Two sealed lead-acid batteries ride in a sheet-steel tray low in a delivery robot, held down by one strap. Something has to lie between them and the steel.

- The batteries stand one behind the other and cover 181 x 155 mm. Together they weigh 12.8 kg.
- The tray is 185 x 159 mm inside, with a 1.6 mm bend radius along the foot of each wall.
- Four screw heads stand up from the tray's floor, 7.6 mm across and 2.2 mm high, at ±60 mm across and ±45 mm fore and aft of its middle. They must not touch the battery cases.
- The batteries mustn't creep or rattle when the robot brakes or crosses tile joints.
- A technician lifts them out now and then, so the part should stay put by itself.
- 300 a year.

Rubber sheet does all of this at once: it grips, damps and insulates. I cut it flat from 3 mm natural rubber, with no mould.

The thickness comes from the screw heads. They stand 2.2 mm high, so 3 mm keeps the cases 0.8 mm clear. Four 12 mm holes leave about 2 mm round each head, and the heads also keep the mat from wandering.

The outline is 180 x 154 mm with 8 mm corners. That leaves about 2.5 mm to each wall, so the edge lies flat and doesn't ride up on the 1.6 mm bend. The batteries overhang it by half a millimetre a side, which does no harm. Their weight is only 126 N over some 27,000 mm², or 0.005 MPa, and even with the strap's pull on top the sheet hardly sinks.

CAD program (CadQuery, mm):

```python
"""Battery mat."""

import cadquery as cq

CORNERS = ((1, -1), (-1, -1), (1, 1), (-1, 1))
NOTCH_R = 8
BATTERY_TRAY = (188, 162, 22)
BATTERY_SCREWS = [(60 * i, 45 * j) for i, j in CORNERS]
MAT_T = 3

result = (
    cq.Workplane("XY")
    .box(BATTERY_TRAY[0] - NOTCH_R, BATTERY_TRAY[1] - NOTCH_R, MAT_T, centered=(True, True, False))
    .edges("|Z")
    .fillet(NOTCH_R)
    .faces(">Z")
    .workplane(origin=(0, 0, MAT_T))
    .pushPoints(BATTERY_SCREWS)
    .hole(12)  # for the screws' heads
)
```
